- Purpose: insulate a furnace lid, and close the mouth over a crucible at up to 1,150 °C.
- Datum: the mouth's flat ceramic top face, on its axis, with the lid closed. The face reaches 108 mm across, and the lid's weight rests on it through this part.
- Crucible: its collar, 72 mm across, stands 22 mm above that face. The lid swings about an axis 104 mm behind and 24 mm up, and must miss it.
- Lid shell: 118 mm inside, its ceiling at 46 mm with a 2 mm corner radius. A 10 mm vent is on the axis.
- Handle boss: 12 mm across, at 30.5 mm on the right, reaching in to a radius of 56 mm. It is there before this part goes in from below.
- Steel rim: holds this part up. Its opening is 110 mm, and its sheet lies from 1 to 1.8 mm.
- Rim screws: at 8.5 mm, at 15°, 90° and 165° from the handle towards the rear, reaching in to 55.6 mm.
- 3,000 a year, replaceable by the user.

The lid needs a light insulator that can face the open crucible, so I mill the liner from ceramic fibre board. The dish is cut first, then the back.

- The dish is 90 mm across and 26 mm deep. It leaves 9 mm round the crucible's collar and 4 mm above it, and the rear edge still clears the collar by about 4 mm as the lid swings.
- Above the dish, 20 mm of fibre remains.
- The body is 117.4 mm across, 0.3 mm a side inside the shell. A 2 mm chamfer clears the shell's corner.
- A lip 108 mm across passes through the rim and stands 1 mm below it, so fibre and not steel meets the ceramic. The shoulder above the lip rests on the rim.
- A 16 mm notch for the boss is open at the top, so the liner slides up past it.
- Three notches clear the screw points. They stop at a radius of 55 mm, outside the lip's radius of 54 mm, so the lip stays whole.
- A 10 mm hole continues the vent.

The part in FreeCAD (millimetres):

```python
"""Lid liner."""

import FreeCAD as App
import Part
from FreeCAD import Vector

FIT = 0.3
LID_D = 122
LID_T = 2
LID_TOP = 48
BAND_T = 0.8
BAND_UP = 1
LID_VENT = 10
BAND_SCREWS = (15, 90, 165)
LINER_LIP, LINER_EDGE, DISH_D, DISH_H, DISH_R = 108, 2, 90, 26, 4
LINER_D, LINER_SHOULDER, LINER_H = LID_D - 2 * (LID_T + FIT), BAND_UP + BAND_T, LID_TOP - LID_T
NOTCH_D, BOSS_NOTCH, BAND_NOTCH = 16, (60, 25), (63, 12)  # in the liner for boss and screws: radius of the centre, length

liner = Part.makeCylinder(LINER_D / 2, LINER_H - LINER_SHOULDER, Vector(0, 0, LINER_SHOULDER))
liner = liner.makeChamfer(LINER_EDGE, [e for e in liner.Edges if e.CenterOfMass.z > LINER_H - 0.01])
liner = liner.fuse(Part.makeCylinder(LINER_LIP / 2, LINER_SHOULDER)).removeSplitter()

dish = Part.makeCylinder(DISH_D / 2, DISH_H)
dish = dish.makeFillet(DISH_R, [e for e in dish.Edges if e.CenterOfMass.z > DISH_H - 0.01])
vent = Part.makeCylinder(LID_VENT / 2, LINER_H)
boss_notch = Part.makeCylinder(NOTCH_D / 2, BOSS_NOTCH[1], Vector(BOSS_NOTCH[0], 0, LINER_H - BOSS_NOTCH[1]))
band_notch = Part.makeCylinder(NOTCH_D / 2, BAND_NOTCH[1], Vector(BAND_NOTCH[0], 0, 0))

for tool in [dish, vent, boss_notch] + [band_notch.rotated(Vector(0, 0, 0), Vector(0, 0, 1), a) for a in BAND_SCREWS]:
    liner = liner.cut(tool)

result = liner.removeSplitter()
Part.show(result)
```
